- Shields a tank's bursting disc from tools and hail. The disc's graphite skin is only 1 mm thick and closes a 60 mm opening in the rear wall.
- It must not choke the vent: when the disc bursts at 0.5 bar, hot gas has to escape as freely as through the opening itself.
- Datum: the opening's axis, which is level. A clamping ring, 110 mm across, surrounds the opening.
- Three spacers, 12 mm across and 18 mm long, stand on the ring, 47 mm from the axis and 120° apart. An M6 bolt passes through each and holds this part against its end.
- Load in a burst, as the jet is turned aside: 2 × 0.05 N/mm² × π/4 × 60² ≈ 280 N, away from the tank.
- Outdoors for its whole life, −30 to +55 °C.
- 2,000 a year.

A plain disc in front of the opening stops a direct blow, and the gas leaves sideways under its rim. Nothing more is needed, so it is laser-cut from 3 mm stainless steel 304 sheet, tumbled and painted.

- **Vent:** the narrowest way out is the cylinder above the opening's edge, π × 60 × 18 ≈ 3,390 mm². The opening has π/4 × 60² ≈ 2,830 mm², so the guard doesn't throttle it.
- **Diameter, 110 mm:** it matches the ring below and overhangs the opening by 25 mm all round, so a tool held at a slant mostly meets the guard first.
- **Holes:** three of 6.6 mm on the spacers' circle. The 280 N of the jet comes to about 95 N on each M6 bolt.

The part in OpenSCAD (millimetres):

```openscad
// Relief guard. Keeps tools and hail off the disc; a burst vents under its rim.

$fn = 192;

RELIEF_D = 110;
RELIEF_SCREW_R = 47;
RELIEF_SCREW_D = 6.6;
RELIEF_GUARD_T = 3;
eps = 0.01;

module guard() {
    difference() {
        cylinder(d = RELIEF_D, h = RELIEF_GUARD_T);
        for (angle = [60 : 120 : 300])
            rotate([0, 0, angle])
                translate([RELIEF_SCREW_R, 0, -eps])
                    cylinder(d = RELIEF_SCREW_D, h = RELIEF_GUARD_T + 2 * eps);
    }
}

guard();
```
